- Job: the weatherproof-looking front of a door lock's outdoor cylinder, covering the end of a cast body.
- Datum: the collar's seat, z = 0, outward positive, on the unit's axis.
- Body flange to be covered: 32.0 mm across, from z = 0.4 to 4.3 mm at the centre, with its front crowned by 1 mm.
- Plug: its 13.7 mm head turns 6.5 mm below the axis, with its face at z = 4.7. The body's seat round it is 14.0 mm across.
- Collar: a recess 33.6 mm across; its seat has a 30.4 mm hole.
- The flange is pulled onto the seat with 3.75 kN, through whatever lies between them.
- It stands in rain, is touched by keys, and must show no fixing.
- 200,000 a year.

Rain and scratches call for a metal that needs no coating, so the cap is stainless 304, brushed. As the cast body gives it its strength, 0.38 mm is enough.

It is blanked, drawn to a shallow cup and pierced. The skirt is then crimped behind the flange, which leaves no screw or rivet in view. Outside it measures 32.8 mm, leaving 0.4 mm all round in the recess.

The crimped lip runs in to 30.4 mm diameter and is clamped between flange and seat. Its flat part is about 0.44 mm wide, so 3,750 N gives 88 MPa of pressure.

The front follows the 1 mm crown. Its outer corner radius is 1.1 mm, three thicknesses, and the rear one is two. A 14.3 mm hole clears the plug's head by 0.3 mm all round and shows no edge of the cap over the seat.

The part in FreeCAD (millimetres):

```python
"""Outer face cap. z runs outward from the door's face, so the collar's seat lies at z = SEAT_Z; y runs up."""

import FreeCAD as App
import Part
from FreeCAD import Vector

SEAT_Z, SEAT_HOLE = 21.3, 30.4
CAP_R, CAP_T, FACE_Z, CROWN = 16.4, 0.38, 26, 1
FLANGE_Z = SEAT_Z + CAP_T
PLUG_DROP = 6.5
PLUG_HOLE = 14.3


def rim(shape, z):
    """The edges that lie wholly at height z."""
    return [e for e in shape.Edges if all(abs(v.Z - z) < 1e-4 for v in e.Vertexes)]


def domed(inset):
    """The cylinder's crowned front: the cap's outside, or one thickness in, the body's flange."""
    r, top, back = CAP_R - inset, FACE_Z - inset, SEAT_Z + inset
    crown_r = (r**2 + CROWN**2) / (2 * CROWN)
    front = Part.makeCylinder(r, top - back + CROWN, Vector(0, 0, back)).common(
        Part.makeSphere(crown_r, Vector(0, 0, top - crown_r))
    )
    front = front.makeFillet(3 * CAP_T - inset, rim(front, top - CROWN))
    return front.makeFillet(2 * CAP_T - inset, rim(front, back))


OUTER_CAP_HOLES = [(0, -PLUG_DROP, PLUG_HOLE)]

cap = domed(0).cut(domed(CAP_T)).cut(Part.makeCylinder(SEAT_HOLE / 2, FLANGE_Z))
for x, y, d in OUTER_CAP_HOLES:
    cap = cap.cut(
        Part.makeCylinder(d / 2, FACE_Z - FLANGE_Z, Vector(x, y, FLANGE_Z + CAP_T))
    )

result = cap
Part.show(result)
```
